Two ball bearings, 22 × 10 × 6, carry a pulley shaft. Their outer rings are held apart by a ring of 18 ±0.02 mm. We need its counterpart between the inner rings.

It slides over the Ø10 journal. A screw in the shaft's end, at about 3 kN, clamps the lower inner ring, your part and the upper inner ring against a shoulder. That force must pass through the inner rings only; the balls must not be squeezed. The inner rings are 13.8 mm across, and the outer ring's spacer has a 19 mm bore. The set turns at up to 1,540 rpm, in a dry housing, and 4,000 are needed yearly.

The length decides whether the balls are loaded: if the two spacers differ, the end screw pulls the inner rings out of line with the outer ones. I hold this one to 18 ±0.02 mm as well, so the worst difference is 0.04 mm.

A turned ring in free-cutting 11SMnPb30 gives that length cheaply, with both faces cut square. It is blackened, which adds almost nothing to the length.

The bore is Ø10.1, to slip over the journal without centring anything. The outside is Ø12.6, inside the inner rings' 13.8 mm, so it can't touch a cage or the outer ring, and 3.2 mm clear of the outer spacer. The section is π/4 × (12.6² − 10.1²) = 45 mm², and 3 kN puts 67 MPa on it, low for this steel.

The part in OpenSCAD (millimetres):

```openscad
// Inner spacer.

$fn = 96;

JOURNAL_D = 10;
BEARING_GAP = 18;
SLEEVE_D = 12.6;

SLIP_BORE = JOURNAL_D + 0.1;
bore_d = SLIP_BORE;
outer_d = SLEEVE_D;
high = BEARING_GAP;
eps = 0.01;

module rod(d, z0, z1) {
    translate([0, 0, z0])
        cylinder(d = d, h = z1 - z0);
}

difference() {
    rod(outer_d, 0, high);
    rod(bore_d, -eps, high + eps);
}
```
